Gas for a decorative outdoor fire arrives through an upright pipe, 21.3 mm outside and 15.8 mm bore, whose open mouth stands 36 mm above a flat base flange. The part to be designed sits on that flange, closes the space over the mouth and shares the gas among four level tubes of 25 mm diameter and 1.5 mm wall, at 90° to each other with their axes 22 mm above the flange. Flame must pass from tube to tube across it; the first port in each tube is 38 mm from the axis. Rain that falls in must drain out and never enter the pipe. Bolt heads begin 36 mm from the axis, midway between the tubes. All joints are gas-tight at 450 °C; 300 a year.

The part is a cap, turned from stainless 304 bar so that it can be welded to tubes and flange: 55 mm in diameter and 44 mm high. That leaves more than 8 mm to the bolt heads for the torch.

Its 36 mm chamber is 41 mm deep. The roof is thus 5 mm above the pipe's mouth, and the gas turns through π × 15.8 × 5 = 248 mm², more than the pipe's 196 mm².

Four milled sockets, 25.25 mm wide and 7.5 mm deep, locate the tubes for welding. A 20 mm feed hole behind each leaves a shoulder for the tube's end.

Four 2.5 mm ports in the roof carry the flame across. They are at 15 mm radius, outside the pipe, so rain falls beside its mouth. Water leaves by a 3 mm weep hole 5 mm above the flange, below the sockets and clear of the weld at the foot; the last 3.5 mm stays in the chamber, and 1 mm in each tube, whose 22 mm bore lies that much lower than the feed hole.

The part in OpenSCAD (millimetres):

```openscad
// Burner hub. A cap over the inlet pipe's mouth.

$fn = 96;
eps = 0.01;

ARMS = 4;
HUB_D = 55;
HUB_H = 44;
HUB_EDGE = 1;
CHAMBER_D = 36;
CHAMBER_L = 41;
ARM_Z = 22;
SOCKET_D = 25.25;
SOCKET_FLOOR = 20;
FEED_D = 20;
PORT_D = 2.5;
HUB_PORT_R = 15;  // carry the flame from arm to arm, and lie beside the inlet pipe's mouth
// drains hub and arms onto the flange
WEEP_D = 3;
WEEP_Z = 5;
WEEP_ANGLE = 22.5;

module hub() {
    difference() {
        rotate_extrude()
            polygon([
                [0, 0],
                [HUB_D / 2, 0],
                [HUB_D / 2, HUB_H - HUB_EDGE],
                [HUB_D / 2 - HUB_EDGE, HUB_H],
                [0, HUB_H]
            ]);
        translate([0, 0, -eps])
            cylinder(d = CHAMBER_D, h = CHAMBER_L + eps);
    }
}

module feed() {
    translate([0, 0, ARM_Z])
        rotate([0, 90, 0])
            cylinder(d = FEED_D, h = HUB_D / 2);
}

module socket() {
    translate([SOCKET_FLOOR, 0, ARM_Z])
        rotate([0, 90, 0])
            cylinder(d = SOCKET_D, h = HUB_D / 2);
    feed();
}

module port() {
    depth = 2 * (HUB_H - CHAMBER_L);
    translate([HUB_PORT_R, 0, HUB_H - depth])
        cylinder(d = PORT_D, h = depth + eps);
}

module weep() {
    rotate([0, 0, WEEP_ANGLE])
        translate([0, 0, WEEP_Z])
            rotate([0, 90, 0])
                cylinder(d = WEEP_D, h = HUB_D);
}

difference() {
    hub();
    for (i = [0 : ARMS - 1])
        rotate([0, 0, i * 360 / ARMS]) {
            socket();
            port();
        }
    weep();
}
```
